At the front of a tracked machine a pallet fork hangs from the deck's first cross joist. Two of these beams carry its load back to the second joist, which stands on the undercarriage.
- Clear distance between the joists: 1,035. Both are 180 high, and the beam is welded between them.
- A 3 mm cover plate lies flush on top.
- The fork's pivot is 148 ahead of the beam's front end and 108 below its mid-height.
- With a full pallet and the fork tipped fully forward, each pivot pushes 19.3 kN down and 26.7 kN rearward. Assume that the neighbouring rails give no help.
- The pallet rides over rough ground, so keep a factor of 1.4 on yield.
- Build rate: 120 beams a year.

The beam works as a cantilever from the second joist. At its rear end the moment is 19.3 × 1.183 + 26.7 × 0.108 = 25.7 kN m.

A hollow section 180 x 80 x 5 has a modulus of about 108,000 mm³. That gives 238 MPa of bending and 11 MPa of thrust, 249 in all. S355 then has the factor of 1.4 asked for. A 4 mm wall would come to about 302 MPa and a factor of 1.18, so it fails.

The 180 height matches the joists, so the whole end can be welded and the cover plate lies flat. The beam is sawn square to 1,035 and has no holes, which would only weaken the most loaded section.

CAD program (build123d, mm):

```python
"""Nose beam: x runs rearward, with the beam's front end at -825, y is measured from the beam's own middle, and z is the height above the ground, with the beam's mid-height at 806."""

import math
from functools import cache
from build123d import *

def both(v, centre=0):
    return centre - v, centre + v


CROSS_X = (250, 1500)
NOSE_X = -910
FLOOR_Z, FLOOR_T, DECK_H, DECK_W = 900, 4, 180, 80
DECK_Z = (FLOOR_Z - FLOOR_T - DECK_H, FLOOR_Z - FLOOR_T)
JOIST_X = (CROSS_X[0], 600, 1200, CROSS_X[1], 2150)
ADD, CUT = Mode.ADD, Mode.SUBTRACT
WAY = {"X": Vector(1, 0, 0), "Y": Vector(0, 1, 0), "Z": Vector(0, 0, 1)}


def level(axis, at):
    return {"X": Plane.YZ.offset(at), "Y": Plane.XZ.offset(-at), "Z": Plane.XY.offset(at)}[axis]


def prism(axis, a, b, sketch, mode=ADD, taper=0):
    """Extrudes a flat sketch from a to b along the axis."""
    extrude(level(axis, a) * sketch, amount=abs(b - a), dir=WAY[axis] * math.copysign(1, b - a), taper=taper, mode=mode)


def oblong(us, vs, r=0):
    with BuildSketch() as s:
        with Locations((sum(us) / 2, sum(vs) / 2)):
            size = abs(us[1] - us[0]), abs(vs[1] - vs[0])
            RectangleRounded(*size, r) if r else Rectangle(*size)
    return s.sketch


def box_tube(axis, us, vs, wall, a, b):
    """A hollow section to EN 10219."""
    prism(axis, a, b, oblong(us, vs, 2 * wall))
    prism(axis, a, b, oblong((us[0] + wall, us[1] - wall), (vs[0] + wall, vs[1] - wall), wall), CUT)


@cache
def make_nose_beam():
    with BuildPart() as p:
        box_tube("X", both(DECK_W / 2), DECK_Z, 5, NOSE_X + DECK_W + 5, JOIST_X[0] - DECK_W / 2)
    return p.part


result = make_nose_beam()
```
